Children join the pieces of a construction kit face to face with this connector, pushing it in and pulling it out by hand many times. Each of the two pieces has a hole of 7.8 mm, measured about halfway along the grip, that narrows by 0.52° a side toward the inside. The shallowest holes are 4.8 mm deep. The pieces are of ABS, with as little as 1.1 mm of wall beside the hole. At the mouth each hole has a recess 8.4 mm wide and 0.9 mm deep, and the two faces must close without a gap. In the toy that it is needed for, a fall pulls on each connector with about 1 N; the push of a hand is the harder load. There are 15 in each toy, so 750,000 a year, used indoors.

The grip has to be firm yet survive repeated use, so the peg should give and spare the hole a part of the strain. Acetal is springy and slides without galling. A bore of 5.5 mm makes the peg a tube with about 1.2 mm of wall, which yields a little as it goes in. The hole gives too, about as much or more, as ABS is softer than acetal and the wall beside the hole is thin. Even if the hole took the whole grip of 0.06 mm, it would stretch by only 0.8%, and ABS yields at about 2%.

Each half follows the hole's taper, 0.06 mm larger in diameter, so it grips along its whole length. As it is pulled out, the taper takes 0.018 mm off the grip for each millimetre, so the peg eases steadily and comes free after about 3 mm. The moulds of peg and hole must each hold 0.02 mm, finer than general moulding, or the grip may be lost or too tight. The peg is 9.2 mm long: 4.6 mm a side, 0.2 mm short of the shallowest hole's floor.

A band 8.2 mm across and 1.7 mm wide sits in the two recesses, which together are 1.8 mm deep. It stops the peg halfway and still lets the faces close. Two flats 4 mm long cross the band. The mould parts through the axis so that band and flats draw, and a slide forms the bore.

The part in CadQuery (millimetres):

```python
"""Peg."""

from math import radians, tan
import cadquery as cq

FINE_DRAFT = 0.6  # kit faces and cores
BORE_DRAFT = 0.52
GRIP = 0.06  # interference of a kit peg
LEAD_IN = 0.3
HOLE, HOLE_LEAD = 7.8, 0.25
PEG_LENGTH, PEG_BORE = 9.2, 5.5
PEG_BAND, PEG_FLAT, PEG_FLAT_LENGTH = (8.2, 1.7), 0.25, 4
PLUG_LENGTH = 4.5


def lean(height, angle=FINE_DRAFT):
    return height * tan(radians(angle))


def socket_r(depth):
    """The hole's radius at a depth below the piece's face; it narrows by its draft, and is 7.8 mm across at 2.25 mm deep."""
    return HOLE / 2 - lean(depth - PLUG_LENGTH / 2, BORE_DRAFT)


end = PEG_LENGTH / 2
band, root = PEG_BAND[1] / 2, PEG_BAND[1] / 2 + HOLE_LEAD
r, tip = socket_r(root) + GRIP / 2, socket_r(end - LEAD_IN) + GRIP / 2
side = [(PEG_BAND[0] / 2, band), (r, root), (tip, end - LEAD_IN), (tip - LEAD_IN, end)]
bore = [(PEG_BORE / 2, end), (PEG_BORE / 2 - lean(PEG_LENGTH), -end)]

# flats across the band, where a lever can grip a peg that stays in a hole
flats = (
    cq.Workplane("XY")
    .rarray(2 * (r - PEG_FLAT + 1), 1, 2, 1)
    .box(2, HOLE, PEG_FLAT_LENGTH)
)

peg = (
    cq.Workplane("XZ")
    .polyline([(x, -z) for x, z in side[::-1]] + side + bore)
    .close()
    .revolve(360, (0, 0, 0), (0, 1, 0))
    .cut(flats)
)

result = peg
```
